We need the cross member that closes each end of a small passenger pod's welded steel frame, two for the single pod we build. It lies on two lengthwise 40 mm square tubes, 296 mm between centres, and meets an upright 3 mm steel plate at each end, the plates' inner faces being 848 mm apart. A removable end panel stands 13.5 mm beyond the tubes' ends. Its two feet rest on top of this member, 405 mm either side of the middle, and each takes an M5 screw from below. Three contact strips, 220 x 20 mm, are glued underneath at the middle and 286 mm to either side. When the pod kneels on an obstacle, a strip may push up with 400 N. Floors can be damp.

The member is straight and carries little, so it is sawn from 25 x 25 x 2 mm square tube, 848 mm long, and welded and coated with the frame. Between its rounded corners the underside is flat over 19 mm, which backs nearly the whole width of the 20 mm strips.

The worst push is 400 N at a strip's outer end, 228 mm beyond the rail. Even without help from the end plate, that is 91 N m on 1,228 mm³, or 74 MPa, a third of what S235 bears.

Each panel screw passes a 5.5 mm hole in the top wall. Below it, an 11 mm hole lets the 8.5 mm head into the tube, so it clamps only the top wall and doesn't crush the section. It also keeps the head off the ground side. The hole's edge stays 3.5 mm clear of the nearest strip.

The part in CadQuery (millimetres):

```python
"""End beam."""

import cadquery as cq

HANGER_Y = 405
SMALL_TUBE, TUBE_WALL, TUBE_R = 25, 2, 3
RIB_Y = 424
CLEAR = {5: 5.5}

size, length = SMALL_TUBE, 2 * RIB_Y
bore = size - 2 * TUBE_WALL
points = [(-HANGER_Y, 0), (HANGER_Y, 0)]

inside = cq.Workplane("XY").box(length, bore, bore).edges("|X").fillet(TUBE_R - TUBE_WALL)
piece = cq.Workplane("XY").box(length, size, size).edges("|X").fillet(TUBE_R).cut(inside)

# shell screws
screws = cq.Workplane("XY", origin=(0, 0, size / 2)).pushPoints(points).circle(CLEAR[5] / 2).extrude(-5)
# way for their heads
heads = cq.Workplane("XY", origin=(0, 0, -size / 2)).pushPoints(points).circle(11 / 2).extrude(5)

result = piece.cut(screws).cut(heads)
```
